A dancing toy stands on two legs, each moved by a crank at one end of a common shaft. One design must serve both ends, with the pins half a turn apart.

Distances run outward from the shaft's middle.
- Shaft: steel, 3 mm, flat 1 mm from the axis, ending at 19 mm, with two shallow grooves near the end.
- A clutch hub ends at 9.6 mm and is located by the crank.
- Gearbox bearing: 7.1 mm bore, from 16.4 to 18.6 mm.
- On one side a spring, 5.5 mm inside and 6.7 mm outside, pushes outward at 16.4 mm with 6 N.
- Leg: plate from 22 to 25 mm with a 4.8 mm eye, on a 3 mm throw, kept on by a 2.3 x 5 mm screw with a 7 mm washer.
- Pull on the leg 90 N; drive torque 70 mN m.
- 400,000 a year.

Journal and pin both rub, one in the gearbox and one in the leg, so the crank is one acetal moulding that needs no bushes.

From the inside out it steps up: a 4.9 mm sleeve that fits inside the spring and meets the hub, a 7 mm journal whose end seats the spring, and a 12.6 mm disc that carries the pin. The pin is 4.6 mm across and 3.2 mm long, so its washer leaves the 3 mm leg plate free to turn. A 90 N pull acts 1.6 mm from the pin's root: 144 N mm over 9.3 mm³ is 15 MPa.

The blind D-shaped bore is 0.06 mm tight on the shaft, and its floor stops the press at 19 mm. The acetal settles into the shaft's grooves. The throw runs parallel to the bore's flat, so two equal cranks on one flat always end up half a turn apart.

CAD program (CadQuery, mm):

```python
"""Crank. Sleeve, journal, disc and pin; z is the level from the middle of the shaft, which ends on the bore's floor.
The throw runs parallel to the bore's flat, so two cranks go on one way only: half a turn apart."""

import math
import cadquery as cq

DRAFT = 1  # degrees, on the disc
PIN_DRAFT = 0.6  # on sleeve and pin; the bore has none
LEAD_IN = 0.3
PILOT_D = 1.8
THROW = 3
OUTPUT_X = (4, 8)
SHAFT_D = 3
SHAFT_FLAT = 1
SHAFT_L = 38
PRESS = 0.06
SLEEVE_D, JOURNAL_D, JOURNAL_X, DISC_X = 4.9, 7, 16.4, 18.8
DOG_T = 1.6
SLEEVE_X = OUTPUT_X[1] + DOG_T
PIVOT_D, PIVOT_PLAY = 4.6, 0.2
DISC_D = 2 * THROW + PIVOT_D + 2
LEG_X = 22
LEG_T = 3
LINK_X = LEG_X + LEG_T + PIVOT_PLAY


def slope(degrees):
    return math.tan(math.radians(degrees))


def turned(x, points):
    """A round body about the upright axis at x, from its (radius, z) profile."""
    return cq.Workplane("XZ", origin=(x, 0, 0)).polyline(points).close().revolve(360, (0, 0), (0, 1))


def shaft_face(grow=0):
    """The crank shaft's section, with its flat toward +y."""
    r, flat = (SHAFT_D + grow) / 2, SHAFT_FLAT + grow / 2
    w = math.sqrt(r**2 - flat**2)
    return cq.Workplane("XY").moveTo(-w, flat).threePointArc((0, -r), (w, flat)).close()


disc_top = LEG_X - 0.1
pin_top = LINK_X - 0.1
pin_r = PIVOT_D / 2 - (pin_top - LEAD_IN - disc_top) * slope(PIN_DRAFT)  # at the foot of its lead-in

body = turned(0, [
    (0, SLEEVE_X),
    (SLEEVE_D / 2 - (JOURNAL_X - SLEEVE_X) * slope(PIN_DRAFT), SLEEVE_X),
    (SLEEVE_D / 2, JOURNAL_X),
    (JOURNAL_D / 2 - LEAD_IN, JOURNAL_X),
    (JOURNAL_D / 2, JOURNAL_X + LEAD_IN),
    (JOURNAL_D / 2, DISC_X),
    (DISC_D / 2, DISC_X),
    (DISC_D / 2 - (disc_top - DISC_X) * slope(DRAFT), disc_top),
    (0, disc_top),
])
pin = turned(THROW, [
    (0, disc_top),
    (PIVOT_D / 2, disc_top),
    (pin_r, pin_top - LEAD_IN),
    (pin_r - LEAD_IN, pin_top),
    (0, pin_top),
])
pilot = cq.Workplane("XY", origin=(THROW, 0, LINK_X - 5.6)).circle(PILOT_D / 2).extrude(5.6)
bore = shaft_face(-PRESS).extrude(SHAFT_L / 2)  # pressed over the shaft's grooves
mouth_r = (SHAFT_D + 0.3) / 2
lead_in = turned(0, [
    (0, SLEEVE_X),
    (mouth_r, SLEEVE_X),
    (mouth_r - 0.5, SLEEVE_X + 0.5),
    (0, SLEEVE_X + 0.5),
])

result = body.union(pin).cut(pilot).cut(bore).cut(lead_in)
```
